A motor beside a robot's column drives the input of a hollow reducer through one pair of spur gears. We need the large gear.

- Pinion: 24 teeth, module 2.5, 20°, 29 mm wide, hardened to 320 HB; 150 mm between the axes.
- The wheel sits on the reducer's input: a spigot just under 100 mm, 20 mm high, on a face 150 mm across with six M8 threads on a 63 mm radius.
- Torque at the wheel, with the reducer's losses: 109 N m rated, 274 N m at peak, in both directions, at up to about 740 rpm.
- Total backlash of the pair: 0.12 mm.
- It runs in grease, in a closed room of 300 mm diameter.
- 200 a year. We have no gear grinder, and cost matters.

The centre distance settles the tooth count: 2 x 150 / 2.5 = 120 teeth in all, so 96 here, with a tip diameter of 245 mm. At peak torque the teeth carry 274 / 0.12 = 2.3 kN.

I make the wheel 25 mm wide, 4 mm narrower than the pinion, so small errors in height don't shorten the contact. The material is 42CrMo4, quenched and tempered to 320 HB as a ring. Case-hardened teeth would carry more, but they distort in the quench and would then need grinding. Here the hardness is in the blank already. The bore is ground to 100 mm and the teeth are hobbed last, located on that bore, so they run true to the spigot that centres them.

Each tooth is cut 0.06 mm thin, which is this gear's half of the backlash. Six plain 9 mm holes take the M8 screws, with 8.5 mm of steel left between them and the bore.

The model, in CadQuery:

```python
"""J1 wheel."""

import math
import cadquery as cq

LEAD_IN = 0.8  # chamfer at seats and shaft ends
GEAR_MODULE = 2.5
WHEEL_TEETH = 96
GEAR_BACKLASH = 0.12
WHEEL_WIDE = 25
WHEEL_BORE = 100
WHEEL_SCREWS_R = 63
CLEARANCE = {3: 3.4, 4: 4.5, 5: 5.5, 6: 6.6, 8: 9, 10: 11, 12: 13.5, 16: 17.5}


def polar(r, angle):
    return r * math.cos(math.radians(angle)), r * math.sin(math.radians(angle))


def tooth_gaps(teeth, z0, z1):
    """The gaps of an involute gear, 20 degrees; a tooth lies on +x."""
    pitch, pressure = GEAR_MODULE * teeth / 2, math.radians(20)
    base, root, tip = pitch * math.cos(pressure), pitch - 1.25 * GEAR_MODULE, pitch + GEAR_MODULE + 0.5

    def involute(r):
        a = math.acos(min(base / r, 1))
        return math.tan(a) - a

    def half_gap(r):
        return math.degrees((math.pi * GEAR_MODULE + GEAR_BACKLASH) / (4 * pitch) - involute(pitch) + involute(r))

    radii = [root + (tip - root) * k / 4 for k in range(5)]
    flanks = [[polar(r, 180 / teeth + side * half_gap(r)) for r in radii] for side in (-1, 1)]
    gap = (
        cq.Workplane("XY", origin=(0, 0, z0))
        .spline(flanks[0])
        .lineTo(*flanks[1][-1])
        .spline(flanks[1][::-1])
        .close()
        .extrude(z1 - z0)
    )
    gaps = [gap.val().rotate(cq.Vector(0, 0, 0), cq.Vector(0, 0, 1), 360 * k / teeth) for k in range(teeth)]
    return cq.Workplane(obj=cq.Compound.makeCompound(gaps))


wheel = (
    cq.Workplane("XY")
    .circle(GEAR_MODULE * (WHEEL_TEETH + 2) / 2)
    .circle(WHEEL_BORE / 2)
    .extrude(WHEEL_WIDE)
    .faces("|Z")
    .edges()
    .chamfer(LEAD_IN)
)

# screws
wheel = (
    wheel.faces(">Z")
    .workplane(origin=(0, 0, WHEEL_WIDE))
    .polarArray(WHEEL_SCREWS_R, 0, 360, 6)
    .hole(CLEARANCE[8])
)

result = wheel.cut(tooth_gaps(WHEEL_TEETH, 0, WHEEL_WIDE))
```
